- Hand lever that frees a robot's wheel brake, so that it can be pushed when it has no power.
- Datum: the wheel's axle, and the face of the arm that carries the wheel.
- It is screwed to a cam lug with two M4 threads, 52 and 64 mm from the axle. The lug is 14 mm wide, and its near face is 8 mm from the arm.
- Brake housing: 42 mm radius, from 2 to 14 mm off the arm. The tyre begins at 15 mm.
- It leaves through an upright slot in the skirt, centred 161 mm behind the axle and 49 mm above it, 80 x 5 mm seen from behind.
- Motion: from 10° to 22° above level. The arm's swing adds about 7 mm up or down at the slot, and up to 10 mm with the lever lifted.
- Pull: 50 N by hand at the tip.
- Wet floors, shoes and mop handles.
- 120 a year, for left and right wheels.

A flat strip does the whole job, because lug and slot lie in one upright plane. It is laser cut from 3 mm S235 with no bend, and fits either wheel.

The strip lies on the lug's near face, so it takes up 5 to 8 mm from the arm, clear of the arm and 7 mm from the tyre. It begins 44 mm from the axle, 2 mm outside the brake housing. It ends at 195 mm, which leaves about 30 mm outside the skirt at rest and 20 mm when lifted: enough for a finger, and little for a shoe to catch.

At 14 mm wide it matches the lug. A 50 N pull at the tip bends it at the outer screw hole by 50 x 131 = 6,550 N mm, or about 70 MPa across the section with its 4.5 mm hole and broken edges. Sideways it is weaker, but the slot's edges stop it after 1 mm. Both ends are full rounds, but the laser leaves sharp edges, and a finger pulls on one with 50 N: left so, it could cut a hand. The outline's edges are therefore broken by 0.3 mm on both faces, ahead of coating. Powder coating keeps it from rusting.

CAD program (FreeCAD, mm):

```python
"""Brake release. Lifted, it holds the brake off without power.

x runs along the strip from the wheel's axle. z = 0 is the face toward the arm, 5 mm off it; z = 3 lies on the lug.
"""

import FreeCAD as App
import Part
from FreeCAD import Vector

CLEAR = {3: 3.4, 4: 4.5, 5: 5.5, 6: 6.6, 10: 10.5}
LEVER_REACH = (44, 195)
LEVER_W = 14
LEVER_T = 3
LEVER_HOLES = (52, 64)
EDGE_BREAK = 0.3  # all round the outline, where a finger pulls

r = LEVER_W / 2
x0, x1 = LEVER_REACH
outline = Part.Wire([
    Part.LineSegment(Vector(x0 + r, -r, 0), Vector(x1 - r, -r, 0)).toShape(),
    Part.Arc(Vector(x1 - r, -r, 0), Vector(x1, 0, 0), Vector(x1 - r, r, 0)).toShape(),
    Part.LineSegment(Vector(x1 - r, r, 0), Vector(x0 + r, r, 0)).toShape(),
    Part.Arc(Vector(x0 + r, r, 0), Vector(x0, 0, 0), Vector(x0 + r, -r, 0)).toShape(),
])
part = Part.Face(outline).extrude(Vector(0, 0, LEVER_T))
part = part.makeChamfer(EDGE_BREAK, [e for e in part.Edges if e.BoundBox.ZLength < 0.01])

for x in LEVER_HOLES:
    part = part.cut(Part.makeCylinder(CLEAR[4] / 2, LEVER_T + 2, Vector(x, 0, -1)))

result = part
Part.show(result)
```
